Needed: the plunger that passes a drive's push to a contact spring, and slides on when the contacts have met. Heights count from the mouth of the spring's cup, drive open.

- Cup: 43 mm bore. A brass nut with a 16 mm bore fills its lowest 10 mm.
- Spring: 42 mm outside, 8 mm wire, lower end 16 mm up. It presses this part on the nut with 1,730 N when open.
- Drive block: top face at -16.5 mm, tapped M12, 15.5 mm deep. A 6 mm locknut stands on it and is tightened on the bench.
- Push: up to 2,700 N.
- Slide into the cup: 4 mm, or 5.4 mm at the largest setting; 10,000 times, dry.
- Indoor air inside a steel box.
- Quantity: 1,500 a year.

The bolt is turned from C45. Its M12 end carries 2,700 N on 84 mm², or 32 N/mm², so ordinary medium-carbon steel is ample; zinc keeps rust away.

A collar 6 mm thick fills the space between nut and spring. At 42.9 mm it has 0.1 mm of play in the cup, and the 15.92 mm shank has 0.08 mm in the nut. Guided at both places, the bolt stays straight under a spring that never pushes quite centrally. A 24.5 mm pilot above the collar enters the spring's 26 mm inside and centres it; its tapered end finds the coil.

The shank is 16 mm long: 10 mm for the nut, 5.4 mm for the largest slide, and a little spare, so that the thread never enters the brass bore.

The thread is 23 mm long. It goes 12.5 mm into the block, and the rest leaves room for the locknut. Two flats, 13 mm apart and 6 mm long, lie just below the nut when open, where a spanner can hold them.

CAD program (build123d, mm):

```python
"""Spring bolt. The underside of its collar lies at z = 0."""

from build123d import *

SPRING_D = 42
SPRING_WIRE = 8
POT_BORE = 43
BOLT_COLLAR = 6
BOLT_D = 16
BOLT_SHANK = 16
BOLT_THREAD = 23
FLATS, BOLT_FLAT_L = 13, 6
UP = (Align.CENTER, Align.CENTER, Align.MIN)


def outline(corners, plane=Plane.XZ):
    """A sketch through corners (u, v) or (u, v, radius)."""
    with BuildSketch(plane) as shape:
        with BuildLine():
            Polyline([c[:2] for c in corners], close=True)
        make_face()
        for u, v, radius in (c for c in corners if len(c) == 3):
            fillet(shape.vertices().sort_by_distance((u, v, 0))[0], radius)
    return shape.sketch


r, collar, pilot, tip = BOLT_D / 2 - 0.04, POT_BORE / 2 - 0.05, SPRING_D / 2 - SPRING_WIRE - 0.75, -BOLT_SHANK - BOLT_THREAD
with BuildPart() as bolt:
    revolve(outline([(0, tip), (5, tip), (6, tip + 1), (6, -BOLT_SHANK), (r, -BOLT_SHANK), (r, 0), (collar, 0), (collar, BOLT_COLLAR),
                     (pilot, BOLT_COLLAR), (pilot, BOLT_COLLAR + 10), (pilot - 2, BOLT_COLLAR + 12), (0, BOLT_COLLAR + 12)]))
    with Locations([(s * (FLATS / 2 + 2), 0, -BOLT_SHANK) for s in (-1, 1)]):
        Box(4, BOLT_D, BOLT_FLAT_L, align=UP, mode=Mode.SUBTRACT)

result = bolt.part
```
